A hose comes through the web of a welding robot's elbow. The part shields it from spatter, which flies in from the front.

Datum: the first of two posts on the web; u runs to the second post, v away from the front.

- The posts have M4 threads at (0, 0) and (71.6, 0). Their ends stand 45 mm above the web and are up to 17 mm across at the root.
- The hose's hole is 44 mm wide, centred on (28.8, 26). The hose leaves toward +v.
- The web's front edge runs through (84, -7), (10, -20) and (-41, -47).
- A turning collar with raised marks comes as near as u = 126.5.
- The part rides on the arm, so it should be light. It comes off for service.
- 600 a year.

The shield needs a side that lies on the posts and a wall toward the front. Both come from one 3 mm sheet of 5052-H32, which is light and takes a bend of 3 mm inner radius. Laser cutting and two bends need no special tool at 600 a year.

The front wall is 136 mm long and stands 21 mm from the posts' line, clear of their 17 mm roots. It ends at u = 125, 1.5 mm short of the turning marks. It reaches to 2 mm above the web, so it shields nearly the full height without rubbing on the casting.

Past the first post the web's edge falls away, so the wall goes on as a 32 mm skirt turned by 26°. The skirt starts 2 mm clear of the first bend, so the two bends don't run into each other.

The side is cut off slantwise at the back, which leaves the hose its way out. At the front wall's far end this cut leaves the side 15 mm deep, measured from the wall's outer face. The usual 20 mm die needs about 14 mm: if the side were only 10 mm deep there, the last 6 mm of the bend would slip into the die and come out crooked. Two 4.5 mm holes take the M4 screws. The cover is powder-coated.

The part in CadQuery (millimetres):

```python
"""Elbow cover.

The origin is the corner of the side's and the front wall's outer faces, at the skirt's end: u = -11.2, v = -24, 48 mm above the web.
x runs along u, y along v, and z toward the web. The constants are in the elbow's own x, y and z: the first post is at x 96, z 44, and the web's face at y 8.
"""

import math

import cadquery as cq

CLEAR = {2.5: 2.9, 3: 3.4, 4: 4.5, 5: 5.5, 6: 6.6, 8: 9, 10: 11}  # ISO 273 clearance holes
WEB_Y = 8
COVER_Y, COVER_T, COVER_POSTS = 56, 3, [(96, 44), (154, 86)]
COVER_AT, COVER_SLOPE, COVER_KNEE, COVER_FRONT, COVER_SKIRT = (101, 18), 36, 26 + 10 - 10, 136, 32  # its corner; the front wall's slope, the skirt's angle to it, their lengths
COVER_BACK = [(113, 100), (70, 58)]

slope, knee = math.radians(COVER_SLOPE), math.radians(COVER_KNEE)
COVER_FRAME = cq.Plane((COVER_AT[0], COVER_Y, COVER_AT[1]), xDir=(math.cos(slope), 0, math.sin(slope)), normal=(0, -1, 0))
COVER_HOLES, COVER_REAR = [[COVER_FRAME.toLocalCoords(cq.Vector(x, COVER_Y, z)).toTuple()[:2] for x, z in places] for places in (COVER_POSTS, COVER_BACK)]
COVER_SIDE = [(0, 2 * COVER_T), (COVER_FRONT, 2 * COVER_T), (COVER_FRONT, 2 * COVER_T + 9), *COVER_REAR, (0, 2 * COVER_T + 8)]  # 15 deep at the far end, for the bending die
COVER_DEPTH, COVER_RELIEF = COVER_Y - WEB_Y - 2, 2 * COVER_T + 2

t, skirt_depth = COVER_T, COVER_DEPTH - COVER_RELIEF
side = cq.Workplane("XY").polyline(COVER_SIDE).close().pushPoints(COVER_HOLES).circle(CLEAR[4] / 2).extrude(t)

# the front wall and its bend, of inner radius t
c = math.sqrt(0.5)
front = (
    cq.Workplane("YZ")
    .moveTo(2 * t, 0)
    .threePointArc((2 * t * (1 - c), 2 * t * (1 - c)), (0, 2 * t))
    .lineTo(0, COVER_DEPTH)
    .lineTo(t, COVER_DEPTH)
    .lineTo(t, 2 * t)
    .threePointArc((t * (2 - c), t * (2 - c)), (2 * t, t))
    .close()
    .extrude(COVER_FRONT)
)

# the skirt and its bend
skirt = (
    cq.Workplane("XY", origin=(0, 0, COVER_RELIEF))
    .lineTo(-2 * t, 0)
    .tangentArcPoint((-t * math.sin(knee), -t * (1 - math.cos(knee))))
    .polarLine(COVER_SKIRT, 180 + COVER_KNEE)
    .polarLine(t, 90 + COVER_KNEE)
    .polarLine(COVER_SKIRT, COVER_KNEE)
    .tangentArcPoint((2 * t * math.sin(knee), 2 * t * (1 - math.cos(knee))))
    .lineTo(0, t)
    .close()
    .extrude(skirt_depth)
)

result = side.union(front).union(skirt)
```
